- Lower half of a drone's slide-in battery case; it also has to keep the pack in. Datum: drone centreline, y forward, z up from the floor, mm.
- Tunnel: 32.4 wide, 31.8 in its throat at the front, widening slightly downwards. Rails at x ±11.5, top z 3.3. The pack leaves rearwards.
- Belly plate under it, z 2.0 to 3.1: window x ±10.1, y −39.4 to −30; its middle, x ±6.4, runs on rearwards and out through the plate's rear edge, at about y −43.
- Upper half: joins at z 17.4, front y 24.8, permanently.
- Cells: 28 wide, y −43.6 to 13.4, on a loose 0.8 sheet with its underside at z 5.7.
- Circuit board on edge: 28 wide, y 17.6 to 18.6, bottom z 4.45. Contacts, 12 × 5, face forward at z 17.4. Charging socket, 8.94 × 3.26, faces down at y 20.2; lamp at (8, 21).
- One hand frees and pulls the pack, with about 10 N on the release.
- Tail end visible, at y −49.4.
- 60,000 a year.

The belly's window lets the pack lock itself, so the catch is moulded into the ABS floor: a tongue 19 mm wide and 15 mm long that drops 0.9 mm into the window. It tapers from 1.5 to 1.1 mm. Lifting its tip by 1.2 mm takes 3 × 2300 × 3.5 × 1.2 / 15³, about 8.6 N at the mean thickness, and strains the root by about 1%. Three ribs under it give the thumb a hold, both to lift the catch and to draw the pack.

At the tail a recess with a lip in its ceiling takes a fingertip.

Ribs on the floor carry the cells' sheet at z 5.7. The sheet covers the slot round the tongue and keeps the tongue off the cells.

The circuit board stands in two grooves. A bulkhead stops the cells, and a buttress from it backs the board, so the push of plugging in goes to the case and not to the cells. The rim has a ridge 0.3 mm high, which an ultrasonic weld melts into the upper half.

The part in build123d (millimetres):

```python
"""Battery tray."""

import math
from build123d import *

WALL = 1.1
RIB = 1.0
DRAFT = 1.0
SEAM_REAR = 17.4
TAIL_Y = -49.4
TAIL_R = 100
TUNNEL_HALF = 16.2
TUNNEL_TOP = 24.9
KEY, KEY_PLAY = 1.65, 0.45  # chamfers on the tunnel's upper corners, which refuse a battery upside down
PACK_HALF, PACK_Z, PACK_NOSE = 15.9, (3.35, 24.75), 24.8
PACK_TAIL = [(3, -43.6), (7.5, -47.6), (12.5, -49.2), (SEAM_REAR, TAIL_Y), (25, -48.0)]  # z, y
GRIP_HALF, GRIP_TOP, GRIP_Y, LID_END = 13.8, 12.5, -45, -46.9
GRIP_HOLLOW = 2.5  # in the grip's ceiling, behind a lip that a fingertip hooks
WELD_RIDGE = (0.5, 0.3)  # base and height of the energy director on the tray's rim
TONGUE_HALF, TONGUE_ROOT, TONGUE_TIP, TONGUE_T = 9.5, -24, -39, 1.5  # it tapers from TONGUE_T to the wall's thickness, and lets go at 8 to 11 N
CATCH_LENGTH = 6
CATCH_Z = 2.2
THUMB_HALF, THUMB_RIBS = 5.8, [(-38.9, 0.8), (-36.4, 1.2), (-33.9, 1.6)]  # y, z: the thumb lifts the catch and draws the pack by them
CELL, CELL_REAR, CELL_Z = (28, 57, 8), -43.6, 6.5  # the pouch, without its sealed terrace
TERRACE = (25, 3, 0.6)
CELL_FLOOR_T, FLOOR_RIBS = 0.8, (4, 11.5)  # a sheet on ribs carries the cells, shuts the tongue's slot and stops the tongue
BULKHEAD_Y = CELL_REAR + CELL[1] + 0.3
PACK_BOARD, PACK_BOARD_AT, GUIDE_X = (28, 19, 1), (0, 17.6, 13.95), 12.8  # the board stands in grooves of tray and lid
USB = (8.94, 3.26, 6.8)
CHARGE_LAMP = (8, 21)
CONTACT = (12, 5)
FAR = 150


def slope(degrees):
    return math.tan(math.radians(degrees))


def oblong(x0, x1, y0, y1, radius=0):
    return [(x0, y0, radius), (x1, y0, radius), (x1, y1, radius), (x0, y1, radius)]


def outline(corners, inset=0.0, z=0.0):
    """The wire through anticlockwise corners, with their radii, moved inward by inset."""
    points, runs = [Vector(x, y, z) for x, y, _ in corners], []
    for k, (p, (_, _, radius)) in enumerate(zip(points, corners)):
        a, b = (p - points[k - 1]).normalized(), (points[(k + 1) % len(points)] - p).normalized()
        turn = math.atan2(a.cross(b).Z, a.dot(b))
        p += Vector(-a.Y - b.Y, a.X + b.X) * (inset / (1 + a.dot(b)))
        r = max(radius - inset * math.copysign(1, turn), 0.2) if radius else 0
        reach = r * math.tan(abs(turn) / 2)
        runs.append((p - a * reach, p + (b - a).normalized() * (r / math.cos(turn / 2) - r), p + b * reach) if r else (p,))
    edges = []
    for run, following in zip(runs, runs[1:] + runs[:1]):
        edges += [Edge.make_three_point_arc(*run)] if len(run) == 3 else []
        edges.append(Edge.make_line(run[-1], following[0]))
    return Wire(edges)


def stack(corners, levels, ruled=True):
    """A solid through one outline at several (height, inset)."""
    return Solid.make_loft([outline(corners, inset, z) for z, inset in levels], ruled)


def drafted(corners, z0, z1, inset=0.0, draft=DRAFT):
    """An outline drawn from z0 to z1, narrowing on the way."""
    return stack(corners, [(z0, inset), (z1, inset + abs(z1 - z0) * slope(draft))])


def peg(at, d, z0, z1, draft=DRAFT):
    """A round boss or hole, d across at z0 and narrowing toward z1."""
    height = abs(z1 - z0)
    plane = Plane((at[0], at[1], z0), x_dir=(1, 0, 0), z_dir=(0, 0, math.copysign(1, z1 - z0)))
    return Solid.make_cone(d / 2, d / 2 - height * slope(draft), height, plane) if draft else Solid.make_cylinder(d / 2, height, plane)


def block(x0, x1, y0, y1, z0, z1):
    return Solid.make_box(x1 - x0, y1 - y0, z1 - z0, Plane((x0, y0, z0)))


def rib(x0, x1, y0, y1, tip, root):
    """A rib that has the given sizes at its tip and widens toward its root."""
    return drafted(oblong(x0, x1, y0, y1), tip, root, draft=-0.6)


def under(profile, along="y"):
    """All that lies under a line of (y, z), or of (x, z), which runs on level at both ends."""
    points = [(-FAR, profile[0][1]), *profile, (FAR, profile[-1][1]), (FAR, -FAR), (-FAR, -FAR)]
    if along == "y":
        return Solid.extrude(Face(Wire.make_polygon([(-FAR, u, z) for u, z in points])), (2 * FAR, 0, 0))
    return Solid.extrude(Face(Wire.make_polygon([(u, -FAR, z) for u, z in points])), (0, 2 * FAR, 0))


def with_mirror(shape):
    return [shape, shape.mirror(Plane.YZ)]


def gable(play):
    """All under the two chamfers that key the battery, that much lower."""
    ridge = TUNNEL_HALF + TUNNEL_TOP - KEY - play
    return under([(-ridge, 0), (0, ridge), (ridge, 0)], "x")


def pack_form(wall):
    """The battery case, or the room that far inside it."""
    low, high = PACK_Z[0] + wall, PACK_Z[1] - wall
    plan = oblong(-PACK_HALF, PACK_HALF, -60, PACK_NOSE, 1.5)
    form = stack(plan, [(low, wall + (SEAM_REAR - low) * slope(DRAFT)), (SEAM_REAR, wall), (high, wall + (high - SEAM_REAR) * slope(DRAFT))])
    centre = TAIL_Y + TAIL_R
    profile = [(0, centre, PACK_TAIL[0][0]), *((0, y + 1.1 * wall, z) for z, y in PACK_TAIL), (0, centre, PACK_TAIL[-1][0])]
    end = Solid.revolve(Face(Wire.make_polygon(profile)), 120, Axis((0, centre, 0), (0, 0, 1))).rotate(Axis((0, centre, 0), (0, 0, 1)), -60)
    grip = drafted(oblong(-GRIP_HALF, GRIP_HALF, -60, GRIP_Y), GRIP_TOP + GRIP_HOLLOW + wall, 0, -wall, -DRAFT)
    if not wall:  # the lip
        grip &= under([(0, GRIP_TOP)]) + peg((0, centre), 2 * (centre - PACK_TAIL[2][1] - WALL), GRIP_TOP - 0.1, SEAM_REAR, 3)
    return (form & end) - grip


def before_tail(play=0.0):
    """All ahead of the tail wall, which belongs to the tray up to its full height."""
    return peg((0, TAIL_Y + TAIL_R), 2 * (TAIL_Y + TAIL_R - LID_END - play + slope(3)), PACK_Z[1] + 1, 0, 3)


def contact_window():
    return block(-CONTACT[0] / 2 - 0.1, CONTACT[0] / 2 + 0.1, PACK_NOSE - 3, PACK_NOSE + 1, SEAM_REAR - CONTACT[1] / 2 - 0.05, SEAM_REAR + CONTACT[1] / 2 + 0.05)


def cell_middle(k):
    """Height of the terrace and the tabs of the lower (0) or upper (1) cell."""
    return CELL_Z + (k + 0.5) * CELL[2]


def add_board_seat(bulkhead_tip, buttress_tip, root):
    """A bulkhead that stops the cells, a buttress from it to the board's back, and a flared groove for each edge of the board"""
    side, way = PACK_HALF - WALL / 2 - 0.2, math.copysign(1, root - SEAM_REAR)
    y0, y1 = PACK_BOARD_AT[1] - 0.2, PACK_BOARD_AT[1] + PACK_BOARD[2] + 0.2
    guides = rib(GUIDE_X, side, y0 - RIB, y0, SEAM_REAR, root) + rib(GUIDE_X, side, y1, y1 + RIB, SEAM_REAR, root)
    guides -= drafted(oblong(0, side, y0, y1), SEAM_REAR + way * 0.5, SEAM_REAR - way * 0.1, draft=-30)
    bulkhead = rib(-side, side, BULKHEAD_Y, BULKHEAD_Y + RIB, bulkhead_tip, root) + rib(-RIB / 2, RIB / 2, BULKHEAD_Y + 0.5, y0 + 0.1, buttress_tip, root)
    add((bulkhead + with_mirror(guides)) & gable(KEY_PLAY + WALL / 2))


def weld_ridge():
    """The energy director on the tray's rim. It is drawn as moulded, into the lid: the ultrasonic weld melts it"""
    (base, height), plan = WELD_RIDGE, oblong(-PACK_HALF, PACK_HALF, -60, PACK_NOSE, 1.5)
    inner, outer = (stack(plan, [(SEAM_REAR, WALL / 2 + side * base / 2), (SEAM_REAR + height, WALL / 2 + side * 0.03)]) for side in (1, -1))
    return ((outer - inner) & before_tail(0.3)) - block(-CONTACT[0] / 2 - 1, CONTACT[0] / 2 + 1, 0, 30, 0, 30)


floor, lip, bed = PACK_Z[0] + WALL, SEAM_REAR + 1.4, CELL_Z - CELL_FLOOR_T
tongue = [(TONGUE_TIP, floor), (TONGUE_TIP, CATCH_Z), (TONGUE_TIP + 3, CATCH_Z), (TONGUE_TIP + CATCH_LENGTH, PACK_Z[0]), (TONGUE_ROOT + 0.5, PACK_Z[0]),
          (TONGUE_ROOT + 0.5, PACK_Z[0] + TONGUE_T)]
with BuildPart() as tray:
    add(pack_form(0))
    add((pack_form(WALL) + block(-20, 20, -60, 30, SEAM_REAR, 30)) & before_tail(), mode=Mode.SUBTRACT)
    # ribs under the cells' floor, the board's seat, tabs that set the lid, and the notch of the contacts
    for x, start in zip(FLOOR_RIBS, (TONGUE_ROOT + 0.5, CELL_REAR - 0.5)):
        add(with_mirror(rib(x - RIB / 2, x + RIB / 2, start, BULKHEAD_Y + 0.5, bed, floor - 0.3)))
    add([rib(-FLOOR_RIBS[1], FLOOR_RIBS[1], y, y + RIB, bed, floor - 0.3) for y in (TONGUE_TIP - 1.2 - RIB, TONGUE_ROOT)])
    add_board_seat(cell_middle(0) - TERRACE[2], CELL_Z + 1, floor - 0.3)
    inner = PACK_HALF - WALL - 0.1
    for y0, y1, root in ((PACK_NOSE - 3.4, PACK_NOSE - WALL - 0.1, floor - 0.3), (LID_END + 0.5, GRIP_Y + 0.8, GRIP_TOP + GRIP_HOLLOW + 0.5)):
        add(with_mirror(rib(inner - RIB, inner, y0, y1, lip, SEAM_REAR)))
        add(with_mirror(rib(inner - RIB - 0.05, inner + 0.5, y0 - 0.05, y1 + 0.3, SEAM_REAR, root)))
    add(contact_window(), mode=Mode.SUBTRACT)
    # holes of the charging socket and its lamp, and the sprung tongue with its catch and thumb ribs
    with BuildSketch(Plane.XY.offset(PACK_Z[0] - 1)):
        with Locations((0, PACK_BOARD_AT[1] + PACK_BOARD[2] + USB[1] / 2)):
            RectangleRounded(USB[0] + 0.4, USB[1] + 0.4, 1.2)
        with Locations(CHARGE_LAMP):
            SlotOverall(4.4, 1.5, rotation=90)
        with Locations((0, TONGUE_ROOT)):
            Rectangle(2 * TONGUE_HALF + 2, TONGUE_ROOT - TONGUE_TIP + 1, align=(Align.CENTER, Align.MAX))
    extrude(amount=bed - PACK_Z[0] + 1.5, mode=Mode.SUBTRACT)
    with BuildSketch(Plane.YZ):
        Polygon(*tongue, align=None)
    extrude(amount=TONGUE_HALF, both=True)
    add([rib(-THUMB_HALF, THUMB_HALF, y, y + RIB, z, PACK_Z[0] + 0.3) for y, z in THUMB_RIBS])
    add(weld_ridge())

result = tray.part
```
